- Holds a rubber water hose on a barbed fitting; each sprayer has two such joints, so 4,000 are needed a year.
- Hose: 19 mm outside, 12.5 mm bore, reinforced.
- Barbs: three crests of 13.5 mm diameter, 4.5, 10.5 and 16.5 mm from the hose's end.
- Tightened with a screwdriver and a spanner.
- Pressure reaches 6 bar with the jet blocked, which pushes the hose off with about 90 N.
- One joint lies close above a tank lid, the other in the user's hand: no sharp corners.
- Outdoors, wet. The owner must be able to undo it and use it again.

A single bent strip does this without a special tool. Galvanised sheet, 1.52 mm thick, is cut by laser and formed round a mandrel.

The band is 10 mm wide, so it can lie over two barb crests, which are 6 mm apart; a band over one crest could tip. Its inside radius is 9.2 mm against the hose's 9.5 mm, so it grips as soon as it is closed.

Two parallel ears stand 2.5 mm apart. Drawing them together shortens the band by that much and squeezes the rubber onto the barbs. An M4 screw with a plain nut passes through 4.5 mm holes, 16 mm from the hose's centre, where its head clears the band. The ears end at 21 mm, with 3 mm corner radii for the hand. Bends of 1.3 mm inside radius join them to the band.

The part in FreeCAD (millimetres):

```python
"""Hose clamp."""

import FreeCAD as App
import Part
from FreeCAD import Vector
from math import asin, cos, pi, sin

M4_CLEAR = 4.5
CLAMP_R, CLAMP_T, CLAMP_W, CLAMP_GAP, CLAMP_BEND, EAR_HOLE, EAR_END = 9.2, 1.52, 10, 2.5, 1.3, 16, 21
EAR_ROUND = 3

mouth = asin((CLAMP_GAP / 2 + CLAMP_T + CLAMP_BEND) / (CLAMP_R + CLAMP_T + CLAMP_BEND))
outer_r = CLAMP_R + CLAMP_T
bend_x = (outer_r + CLAMP_BEND) * cos(mouth)  # where the bends run into the flat ears
bend_y = CLAMP_GAP / 2 + CLAMP_T + CLAMP_BEND


def ring_arc(r):
    """Arc around the hose, from one side of the mouth to the other."""
    x, y = r * cos(mouth), r * sin(mouth)
    return Part.Arc(Vector(x, y, 0), Vector(-r, 0, 0), Vector(x, -y, 0)).toShape()


def bend_arc(ring_r, r):
    """Arc of radius r from the ring into the upper ear."""
    middle = 1.25 * pi + mouth / 2
    return Part.Arc(
        Vector(ring_r * cos(mouth), ring_r * sin(mouth), 0),
        Vector(bend_x + r * cos(middle), bend_y + r * sin(middle), 0),
        Vector(bend_x, bend_y - r, 0),
    ).toShape()


ear = [bend_arc(CLAMP_R, CLAMP_BEND + CLAMP_T)]
ear += Part.makePolygon([
    Vector(bend_x, CLAMP_GAP / 2, 0),
    Vector(EAR_END, CLAMP_GAP / 2, 0),
    Vector(EAR_END, CLAMP_GAP / 2 + CLAMP_T, 0),
    Vector(bend_x, CLAMP_GAP / 2 + CLAMP_T, 0),
]).Edges
ear.append(bend_arc(outer_r, CLAMP_BEND))
lower_ear = [edge.mirror(Vector(0, 0, 0), Vector(0, 1, 0)) for edge in reversed(ear)]

outline = ear + [ring_arc(outer_r)] + lower_ear + [ring_arc(CLAMP_R)]
profile = Part.Face(Part.Wire(outline))
clamp = profile.extrude(Vector(0, 0, CLAMP_W)).translated(Vector(0, 0, -CLAMP_W / 2))

ear_corners = [
    edge for edge in clamp.Edges
    if edge.BoundBox.XMin > EAR_END - 0.01 and edge.BoundBox.ZLength < 0.01
]
clamp = clamp.makeFillet(EAR_ROUND, ear_corners)

ear_hole = Part.makeCylinder(
    M4_CLEAR / 2, 2 * CLAMP_W, Vector(EAR_HOLE, -CLAMP_W, 0), Vector(0, 1, 0)
)

result = clamp.cut(ear_hole)
Part.show(result)
```
